- Job: hold the outer bearing of a drive shaft under a tracked carrier's frame, one on each side.
- Datum: the middle of the bar, above the shaft.
- Below: a cast pillow block, its foot against the bar's underside and the shaft 36.5 mm lower. It takes two M10 bolts 100 mm apart.
- Above: two legs of 25.4 mm square tube, centred at ±92.3 mm, and a cross tube of the same size centred at -17.7 mm.
- Load: the track and the drive chain together pull the bearing with 4,020 N along the bar at peak.
- The block must come off for service, and its bolts must stay tight.
- Outdoors, in thrown mud. Two a year.

The legs' outer faces are 210 mm apart, so a sawn 210 mm length of 25.4 mm square tube ends flush with them. It is S235, welded to the legs and the cross tube.

The pull acts 49.2 mm below the bar's middle. That makes 198 N m, or about ±1,070 N at the legs, and 45 N m at a bolt hole. With a 2.3 mm wall the drilled section still has about 700 mm³, so this bends it with 65 MPa.

Tightening an M10 bolt across a hollow tube would squeeze the walls together, and the bolt would lose its tension. Each bolt therefore gets a steel sleeve. The bottom wall has an 11 mm hole for the bolt alone, and the top wall a 16 mm hole through which the 15.875 mm sleeve drops onto the bottom wall. The holes are at ±50 mm, clear of legs and cross tube, so a nut can be reached from above.

The part in build123d (millimetres):

```python
"""Hanger bar."""

from build123d import *

TUBE, WALL, CORNER = 25.4, 1.5, 2.5                # 1 inch square tube
BAR_WALL, BAR_CORNER = 2.3, 3                      # heavier wall for posts, end rails and hanger bars
HANGER_L = 210
SLEEVE_HOLE = 16
BLOCK_BOLTS = 100
BOLT_HOLE = 11
ON_FLOOR = (Align.CENTER, Align.CENTER, Align.MIN)
HANGING = (Align.CENTER, Align.CENTER, Align.MAX)


def box_tube(length, w=TUBE, h=TUBE, wall=WALL, corner=CORNER):
    """A length of hollow section, centred, along X."""
    with BuildPart() as tube:
        with BuildSketch(Plane.YZ):
            RectangleRounded(w, h, corner)
            RectangleRounded(w - 2 * wall, h - 2 * wall, corner - wall, mode=Mode.SUBTRACT)
        extrude(amount=length / 2, both=True)
    return tube.part


BAR_HOLES = [(s * BLOCK_BOLTS / 2, SLEEVE_HOLE, BOLT_HOLE) for s in (-1, 1)]
length = HANGER_L
holes = BAR_HOLES
wall = BAR_WALL
corner = BAR_CORNER

with BuildPart() as tube:
    add(box_tube(length, wall=wall, corner=corner))
    for x, top, bottom in holes:
        for d, align in ((top, ON_FLOOR), (bottom, HANGING)):
            if d:
                with Locations((x, 0, 0)):
                    Cylinder(d / 2, TUBE, align=align, mode=Mode.SUBTRACT)

result = tube.part
```
